Right half of the gearbox and neck of a hopping toy; 100,000 a year. The gears should be visible. Positions are (back from the front paw tips, up from the floor) in mm; "out" is from the mid-plane.
- Left half: meets it at the mid-plane, with pilots for 2.9 mm screws at (123.6, 56), (76, 58), (45, 90).
- Inside: motor 20.1 across, 15.1 over its flats, 25 long, front face at (79, 77.2), shaft pointing back and 35° down; 2 × 24 gear pins at (90, 69.4), (101.3, 64.1); 7 mm crank journal at (114, 69.5); 20 mm loudspeaker near (47, 68.5).
- Outside: rocker, bore 5.25, at (99, 69.5), 16.7 to 19.5 out; cover sockets for 5 mm at (65.5, 74) and, to keep the rocker on, at (99, 69.5) from 19.7 out; pressed 5 mm shoulder axle at (52, 54), lever from 21 out.
- Head: 7 mm sockets at (47, 102), (66.5, 94). The front one presses down with 55 N.
- Front: nose stalk, 10.5 across, on the mid-plane at 106 up; its flange lies inside, from 39.9 to 41.4 back.
- Below: closes the belly at 50 up; its screws stand 16.2 out, at 59.5 and 130.5 back. The power switch, with its rear face at 43 back and its top at 43.9 up, is held down and forward from above. The tail's root rests against the deck from below, at about 141 back. Leads pass through the floor from 57 to 73 back.

Nearly everything here lies across the toy, so the half is moulded in clear tinted ABS and drawn sideways. Walls are 1.5 mm with 1° of draft, and the gears show through.

Ribs hold the motor by its front boss and its body. Bosses take the gear pins and the crank journal, which runs in a 7.2 mm bore.

The posts are moulded on and cored from inside, to avoid sinks. The front head peg, 7 mm across and 7 mm long, sees 55 N × 3.5 mm at its root: about 7 MPa. The shoulder axle is pressed only in the outer 3.5 mm of its boss, so it slides in easily up to there.

The deck over the belly is part of the same moulding. Its screws stand upright, across the draw, so their holes run out to the deck's edge as slots and need no slide.

This half takes the screw heads in 6.4 mm wells. Seven 3 mm holes let the loudspeaker's sound out.

CAD program (CadQuery, mm):

```python
"""Gearbox right."""

import math
import cadquery as cq

WALL, RIB, DRAFT, RIB_DRAFT, SHUT = 1.5, 1.2, 1, 0.6, 3
SLIP = 0.15
PRESS = 0.08
CLEAR, BOSS, WELL = 3.2, 5.4, 6.4  # for 2.9 mm tapping screws
COVER_POST = (65.5, 74)
CRANK_AT = (114, 69.5)
ROCKER_AT = (99, 69.5)
SHOULDER_AT = (52, 54)
POST_D = 5
ROCKER_X = (16.7, 19.5)
AXLE_D = 5
AXLE_BOSS = 7.6
AXLE_GRIP = 3.5
SHOULDER_X = (21, 29.6)
BELLY_TOP = 50
BELLY_ROWS = [(0, 23.5, 0, 57, 1.7), (9, 25.5, 5, 57.5, 1.7), (15.5, 31.5, 10, 58.5, 1.7), (18, 42, 14, 60, 2.2), (20, 53, 17, 63.5, 3.2), (21.7, 66, 18.6, 70, 5),
              (22, 82, 18.8, 82, 6), (22, 100, 18.8, 100, 6), (21.9, 118, 18.8, 118, 6), (20.8, 133, 17.5, 131, 5), (14, 144, 11, 136.5, 4), (0, 146.5, 0, 138, 4)]
KNOB_Z = 40.4
SWITCH_Y = 43
WIRE_HOLE = (57, 73)
DECK_SCREW_X, DECK_SCREW_Y, TACT_Y = 16.2, (59.5, 130.5), 138.5
BOX_HALF = 13
BOX_OUTLINE = [(31, 50.4), (129, 50.4), (129, 75), (121, 84), (94, 84), (53, 114.5), (38, 114.5), (38, 84), (31, 64)]
BOX_SCREWS, NECK_PEGS, NECK_PEG_D, NECK_PEG_LONG = [(123.6, 56), (76, 58), (45, 90)], [(47, 102), (66.5, 94)], 7, 7
STALK_Z = 106
STALK_D = 10.5
STALK_ROOT = 41.4
SPEAKER_AT = (47, 68.5)
MODULE = 0.5
STEP_TEETH = 10
WHEEL_TEETH = 40
OUTPUT_TEETH = 45
MOTOR_SLOPE = 35
MOTOR_FRONT = 13.5
TRAIN_DROP = (23, 25)
GEAR_PIN = 2
GEAR_PIN_LONG = 24
JOURNAL_D = 7
CROWN_X = (-9, -4.2, 6)
WHEEL_X = (-8.3, -7.9, -4.9, 3)
CROWN_SEAT = 0.03
END_PLAY = 0.2
MOTOR_D = 20.1
MOTOR_FLATS = 15.1
MOTOR_LONG = 25
MOTOR_BOSS = 6.15
MOTOR_REAR_BOSS = 10
SWITCH_W = 6.9
SPEAKER_D = 20


def lean(degrees):
    return math.tan(math.radians(degrees))


def cyclic(values, place):
    """The value at that place on a smooth closed curve through the values, which stand one apart."""
    a, b, c, d = (values[(math.floor(place) + k) % len(values)] for k in (-1, 0, 1, 2))
    t = place % 1
    return b + t * (c - a + t * (2 * a - 5 * b + 4 * c - d + t * (3 * (b - c) + d - a))) / 2


def post(start, way, d, long, draft=0.0):
    """A round pin, boss or hole, d across at its start; a positive draft widens it along its way."""
    start, way = cq.Vector(start), cq.Vector(way)
    if draft:
        solid = cq.Solid.makeCone(d / 2, d / 2 + long * lean(draft), long, start, way)
    else:
        solid = cq.Solid.makeCylinder(d / 2, long, start, way)
    return cq.Workplane(obj=solid)


def lateral(at, x0, x1, d, draft=0.0):
    """A post along x at (y, z), d across at x0."""
    return post((x0, *at), (x1 - x0, 0, 0), d, abs(x1 - x0), draft)


def grown(outline, by):
    """The counterclockwise outline moved outward."""
    points, out = [cq.Vector(p) for p in outline], []
    for before, point, after in zip(points[-1:] + points, points, points[1:] + points[:1]):
        a, b = (point - before).normalized(), (after - point).normalized()
        out.append(point + cq.Vector(a.y + b.y, -a.x - b.x) * (by / (1 + a.dot(b))))
    return out


def prism(plane, outline, start, end, draft, radius=0.0):
    """The outline drawn from start to end over the plane; a positive draft widens it on the way."""
    wires = []
    for height, by in ((start, 0), (end, abs(end - start) * lean(draft))):
        points = [plane.toWorldCoords(p + cq.Vector(0, 0, height)) for p in grown(outline, by)]
        wire = cq.Wire.makePolygon(points, close=True)
        wires.append(wire.fillet2D(radius, wire.Vertices()) if radius else wire)
    return cq.Workplane(obj=cq.Solid.makeLoft(wires, True))


def oblong(u0, u1, v0, v1):
    return [(u0, v0), (u1, v0), (u1, v1), (u0, v1)]


def towards(at, degrees, far):
    return at[0] + far * math.cos(math.radians(degrees)), at[1] + far * math.sin(math.radians(degrees))


SIDE = cq.Plane.named("YZ")


def centres(a, b):
    return MODULE * (a + b) / 2


MIDDLE_AT = towards(CRANK_AT, 180 + TRAIN_DROP[0], centres(STEP_TEETH, OUTPUT_TEETH))
CROWN_AT = towards(MIDDLE_AT, 180 - TRAIN_DROP[1], centres(STEP_TEETH, WHEEL_TEETH))
MOTOR_AT = towards(CROWN_AT, 180 - MOTOR_SLOPE, MOTOR_FRONT)
MOTOR_WAY = cq.Vector(0, *towards((0, 0), -MOTOR_SLOPE, 1))  # the way its shaft points
MOTOR_FRAME = cq.Plane((0, *MOTOR_AT), cq.Vector(1, 0, 0).cross(MOTOR_WAY), MOTOR_WAY)
MOTOR_SIDE = cq.Plane((0, *MOTOR_AT), MOTOR_WAY, cq.Vector(1, 0, 0))  # the motor as seen along x
BOX_INSIDE = BOX_HALF - WALL
DECK_UNDER = BELLY_TOP + DECK_SCREW_X * lean(RIB_DRAFT)  # at its screws
DECK_TOP = DECK_UNDER + WALL
SCREW_SEAT = 1 + WALL  # a well's floor lies this far from the seam
AXLE_SEAT = SHOULDER_X[0] - END_PLAY


def belly_outline():
    """The rim, point by point round the belly."""
    rows = [row[:2] for row in BELLY_ROWS] + [(-row[0], row[1]) for row in BELLY_ROWS[-2:0:-1]]
    xs, ys = zip(*rows)
    return [(cyclic(xs, k / 2), cyclic(ys, k / 2)) for k in range(2 * len(rows))]


def box_skin(wall=0.0):
    return prism(SIDE, grown(BOX_OUTLINE, -wall), -1 if wall else 0, BOX_HALF - wall, -DRAFT, radius=3.4 - wall)


def motor_section(gap):
    flats = cq.Workplane(MOTOR_FRAME).rect(MOTOR_D + 2, MOTOR_FLATS + 2 * gap).extrude(-MOTOR_LONG)
    return cq.Workplane(MOTOR_FRAME).circle(MOTOR_D / 2 + gap).extrude(-MOTOR_LONG).intersect(flats)


def box_posts():
    """Outside posts as (where, diameter, shoulder's diameter, shoulder's end, post's end)."""
    return [(ROCKER_AT, POST_D, 8, ROCKER_X[0] - 0.2, 24.5), (COVER_POST, POST_D, 7, 14.5, 19.5),
            *((at, NECK_PEG_D, None, BOX_HALF, BOX_HALF + NECK_PEG_LONG) for at in NECK_PEGS)]


def rib(plane, u0, u1, v0, v1, start):
    return prism(plane, oblong(u0, u1, v0, v1), start, BOX_HALF, RIB_DRAFT)


def box_blank():
    """One half of the gearbox and its neck, with the deck that closes the belly."""
    fill = box_skin(0.8)
    rim = belly_outline()
    box = (
        cq.Workplane("XY", origin=(0, 0, BELLY_TOP - 1))
        .spline(rim, periodic=True, parameters=list(range(len(rim) + 1)), makeWire=True)
        .extrude(DECK_TOP - BELLY_TOP + 2)
        .intersect(prism(SIDE, oblong(0, 160, BELLY_TOP, 2 * DECK_UNDER + WALL - BELLY_TOP), 0, 30, -RIB_DRAFT))
    )
    for y in DECK_SCREW_Y:  # slots for the screws
        box = box.cut(post((DECK_SCREW_X, y, BELLY_TOP - 1), (0, 0, 1), CLEAR, DECK_TOP - BELLY_TOP + 2))
        box = box.cut(prism(SIDE, oblong(y - CLEAR / 2, y + CLEAR / 2, BELLY_TOP - 1, DECK_TOP + 1), DECK_SCREW_X, 30, DRAFT))
    box = box.union(box_skin())

    # it holds the power switch down and forward
    top = KNOB_Z + SWITCH_W / 2 + 0.1
    keeper = (
        cq.Workplane("YZ")
        .polyline([(SWITCH_Y - 3, BELLY_TOP + 0.5), (SWITCH_Y - 3, top), (SWITCH_Y + 0.1, top), (SWITCH_Y + 0.1, KNOB_Z + 1.2),
                   (SWITCH_Y + 3, KNOB_Z + 1.2), (SWITCH_Y + 6, BELLY_TOP + 0.5)])
        .close()
        .extrude(2)
    )
    # it backs the deck where the tail rests against it
    y, z = BOX_OUTLINE[1]
    gusset = (
        cq.Workplane("YZ")
        .polyline([(y - 1, z), (TACT_Y + 5, z), (TACT_Y + 5, DECK_TOP + 1.5), (y - 1, DECK_TOP + 11)])
        .close()
        .extrude(RIB)
    )
    box = box.union(keeper).union(gusset)

    for at, d, shoulder, step, end in box_posts():
        if shoulder:
            box = box.union(lateral(at, BOX_INSIDE, step, shoulder, -RIB_DRAFT))
        box = box.union(lateral(at, step, end, d, -RIB_DRAFT).faces(">X").chamfer(0.4))
    box = box.union(lateral(SHOULDER_AT, BOX_INSIDE, AXLE_SEAT, AXLE_BOSS, -RIB_DRAFT))
    box = box.cut(box_skin(WALL))
    box = box.cut(lateral(SHOULDER_AT, AXLE_SEAT - AXLE_GRIP, 0, AXLE_D + SLIP, RIB_DRAFT))
    box = box.cut(lateral(SHOULDER_AT, AXLE_SEAT, BOX_HALF, AXLE_D - PRESS / 2))  # the shoulder axle is pressed through the outer ends of both bosses

    ribs = [
        rib(MOTOR_SIDE, 0.12, 0.12 + RIB, -9, 9, 0.1),
        rib(MOTOR_SIDE, -MOTOR_LONG - 0.12 - RIB, -MOTOR_LONG - 0.12, -6, 6, MOTOR_REAR_BOSS / 2 + 0.3),
        *(rib(MOTOR_SIDE, u - RIB, u, -12, 16, 3) for u in (-4, -15)),
        rib(SIDE, STALK_ROOT + 0.15, STALK_ROOT + 0.15 + RIB, STALK_Z - 5, 120, 4),
    ]
    for wall in ribs:
        box = box.union(wall.intersect(fill))
    box = box.cut(motor_section(0.05))
    box = box.cut(cq.Workplane(MOTOR_FRAME).circle((MOTOR_BOSS + 0.05) / 2).extrude(3, both=True))
    for at, d, _, _, end in box_posts():
        box = box.cut(lateral(at, BOX_INSIDE - 0.5, end - RIB, d - 2 * RIB, -RIB_DRAFT))

    for at, seat in ((CROWN_AT, abs(CROWN_X[0]) + CROWN_SEAT), (MIDDLE_AT, abs(WHEEL_X[0]) + END_PLAY)):  # seats of the gear pins
        box = box.union(lateral(at, seat, BOX_INSIDE, GEAR_PIN + 2 * RIB, RIB_DRAFT))
        box = box.cut(lateral(at, GEAR_PIN_LONG / 2 + 0.1, 0, GEAR_PIN + 0.02, RIB_DRAFT))
    box = box.union(lateral(CRANK_AT, BOX_HALF - 3, BOX_INSIDE, JOURNAL_D + 2 * WALL))
    box = box.cut(lateral(CRANK_AT, 0, BOX_HALF, JOURNAL_D + 0.2))

    for at in BOX_SCREWS:
        box = box.union(lateral(at, 0.1, BOX_HALF, WELL + 2 * RIB, DRAFT).intersect(fill))
        box = box.cut(lateral(at, 0, 1, BOSS + (0.1 if at == BOX_SCREWS[0] else 0.3)))
        box = box.cut(lateral(at, 0, 4, CLEAR))
    for at in BOX_SCREWS:
        box = box.cut(lateral(at, SCREW_SEAT, BOX_HALF + 1, WELL, DRAFT))

    box = box.union(lateral(SPEAKER_AT, BOX_INSIDE - 2.2, BOX_INSIDE, SPEAKER_D + 2 * RIB))
    box = box.cut(lateral(SPEAKER_AT, 0, BOX_INSIDE - 0.8, SPEAKER_D + 0.1))
    box = box.cut(lateral(SPEAKER_AT, 0, BOX_INSIDE, SPEAKER_D - 3.2))
    grille = [SPEAKER_AT, *(towards(SPEAKER_AT, a, 5.5) for a in range(0, 360, 60))]
    return box.cut(cq.Workplane("YZ").pushPoints(grille).circle(1.5).extrude(BOX_HALF))


stalk = post((0, 30, STALK_Z), (0, 1, 0), STALK_D + 0.1, 10.5)
wires = prism(SIDE, oblong(*WIRE_HOLE, BELLY_TOP - 2, BELLY_TOP + 3.2), -1, 10.6, -SHUT)
part = box_blank().cut(stalk).cut(wires)

result = part.mirror("YZ")
```
